Two of these, turned half round to each other, edge the foot of a bucket body and form the seat on which its two floor doors close. So 120 a year.

Datum: x from the body's middle, z from the ground. The walls are 1.5 mm sheet with outside faces at x = ±81 and, at the ends, y = ±89. The body's upright corners have an outside radius of 8 mm, and the band's bends must clear them. Shut, each door's top face rises at 23 degrees from (0, 6) out to x = 85, and reaches y = ±93. The doors turn about pivots at (±60, 83.5), swing down and outward by 34 degrees, and press on the seat with up to 1.3 Nm each.

Links and door arms pass the end walls with their backs 5 mm off the sheet. Within 31 mm of the door pivots the arms run closer still, so keep out of there. Sand and wet concrete are normal.

Each piece covers one V-shaped end and one side, so one drawing makes the whole ring. It is 3 mm S235, laser cut to its outline and bent twice with a 3 mm inside radius. The two pieces butt near opposite corners with a 0.6 mm gap.

At the end, the 12 mm wide band follows the doors' own slope, and its lower edge is the seat out to x = 71. From there it steps up to z = 42.5 along the side. The reason is the swing: as a door opens, its surface under the band's outer face first rises from 41.7 to about 42.05 mm. The step leaves 0.45 mm.

Twelve 3 mm rivets hold each piece, six at the end and six along the side. They are countersunk outside. That keeps 2 mm free to the links, where domed heads would leave only 0.2 mm.

The part in CadQuery (millimetres):

```python
"""Bottom band. The V of one end, and one side; the two bands butt near opposite corners."""

from math import cos, radians, tan
import cadquery as cq

HALF_W, HALF_L, RIM = 81, 89, 210
V_Z, SLOPE = 6, 23  # point and slope of the door seat
BOTTOM_T, BAND_H, BUTT = 3, 12, 0.6
BAND_KNEE, BAND_SIDE_Z, BAND_JOINT = (71, 77), 42.5, 77  # the band's sides stand clear of the doors' swing
SMALL_RIVET, RIVET_PLAY = 3, 0.2
HEAD_D = 1.75
BOTTOM_END_X = [24 * (i - 2.5) for i in range(6)]
BOTTOM_SIDE_Y = [-70, -45, -20, 20, 45, 70]
SMALL_HOLE = SMALL_RIVET + RIVET_PLAY
BOTTOM_Z = BAND_SIDE_Z + BAND_H / 2
COS, TAN = (f(radians(SLOPE)) for f in (cos, tan))
OUT_X, OUT_Y = HALF_W + BOTTOM_T, HALF_L + BOTTOM_T
IN_R, OUT_R = BOTTOM_T, 2 * BOTTOM_T  # bend radii

END_PLACES = [(x, V_Z + abs(x) * TAN + BAND_H / 2 / COS) for x in BOTTOM_END_X]
SIDE_PLACES = [(BOTTOM_Z, y) for y in BOTTOM_SIDE_Y]

# The edge of a bent strip.
strip = (
    cq.Workplane("XY")
    .moveTo(-OUT_X, BAND_JOINT - BUTT)
    .lineTo(-OUT_X, -OUT_Y + OUT_R)
    .tangentArcPoint((-OUT_X + OUT_R, -OUT_Y), relative=False)
    .lineTo(OUT_X - OUT_R, -OUT_Y)
    .tangentArcPoint((OUT_X, -OUT_Y + OUT_R), relative=False)
    .lineTo(OUT_X, -BAND_JOINT)
    .lineTo(HALF_W, -BAND_JOINT)
    .lineTo(HALF_W, -HALF_L + IN_R)
    .tangentArcPoint((HALF_W - IN_R, -HALF_L), relative=False)
    .lineTo(-HALF_W + IN_R, -HALF_L)
    .tangentArcPoint((-HALF_W, -HALF_L + IN_R), relative=False)
    .lineTo(-HALF_W, BAND_JOINT - BUTT)
    .close()
    .extrude(RIM)
)

BAND_LOWER = [(0, V_Z), (BAND_KNEE[0], V_Z + BAND_KNEE[0] * TAN), (BAND_KNEE[1], BAND_SIDE_Z)]
BAND_UPPER = [(x, z + BAND_H / COS) for x, z in BAND_LOWER[:2]] + [(BAND_KNEE[1], BAND_SIDE_Z + BAND_H)]

half = [*BAND_LOWER, (HALF_L, BAND_SIDE_Z), (HALF_L, BAND_SIDE_Z + BAND_H), *BAND_UPPER[::-1]]
outline = half + [(-x, z) for x, z in half[-2:0:-1]]
profile = cq.Workplane("XZ").polyline(outline).close().extrude(RIM, both=True)

band = (
    strip.intersect(profile)
    .copyWorkplane(cq.Workplane("XZ", origin=(0, -OUT_Y, 0)))
    .pushPoints(END_PLACES)
    .cskHole(SMALL_HOLE, HEAD_D * SMALL_RIVET, 90, depth=2 * BOTTOM_T)
    .copyWorkplane(cq.Workplane("ZY", origin=(-OUT_X, 0, 0)))
    .pushPoints(SIDE_PLACES)
    .cskHole(SMALL_HOLE, HEAD_D * SMALL_RIVET, 90, depth=2 * BOTTOM_T)
)

result = band
```
